A scanning frame has a carbon tube chord, 40 mm outside, with an aluminium guide rail 4 m long hung under it. Sliding supports carry most of the rail; this part is the one point that fixes it along the chord.
- The rail's flat face lies 32 mm from the chord's axis, like the face of every other support.
- The rail is 3.175 mm thick there and has one 6.6 mm hole, centred under the chord, for an M6 x 12 button-head screw put in from the rail's side.
- A bearing presses the rail sideways with up to 40 N, about 19 mm beyond that face.
- The chord may not be drilled.
- Indoors, 5 to 35 °C.
- 12 a year.

A chord that can't be drilled calls for a bonded part. I mill a small block in 6061, 28 mm wide and 30 mm long, with a hollow of 40.3 mm diameter that leaves 0.15 mm for glue all round.

The hollow touches the tube over about 84 degrees, which gives some 855 mm² of bond around the screw's hole. The 40 N acts 51 mm from the chord's axis and turns the block with 2 N m. That is about 0.12 MPa of shear in the glue. Over so short an arc this shear pushes the block sideways with some 92 N, 52 N more than the load, and the glue makes up the difference by pulling at one edge of the hollow and pressing at the other, with about 0.25 MPa. A structural epoxy bears many times both, so the block needs no clamp round the tube.

Between the crown of the hollow and the flat top there is 11.85 mm of metal, tapped M6 right through. The screw passes 3.175 mm of rail and enters 8.8 mm, which leaves 3 mm before it could touch the carbon. A plain tapped hole is all the top needs, because here the rail must not slide.

The part in CadQuery (millimetres):

```python
"""Fixed saddle. The guide rail's one fixed point.
The chord's axis is y. Drawn upside down: the top, which bears the rail, looks down in use."""

import cadquery as cq

BOND = 0.3  # glue gap, on the diameter
CHORD_D = 40
SADDLE_W, SADDLE_L, SADDLE_TOP = 28, 30, 32  # the top is measured from the chord's axis
SADDLE_FOOT = 15

chord = cq.Workplane("XZ").circle((CHORD_D + BOND) / 2).extrude(SADDLE_L, both=True)

saddle = (
    cq.Workplane("XY", origin=(0, 0, SADDLE_FOOT))
    .box(SADDLE_W, SADDLE_L, SADDLE_TOP - SADDLE_FOOT, centered=(True, True, False))
    .cut(chord)
    .faces(">Z")
    .workplane(origin=(0, 0, SADDLE_TOP))
    .hole(6, SADDLE_TOP)
)

result = saddle
```
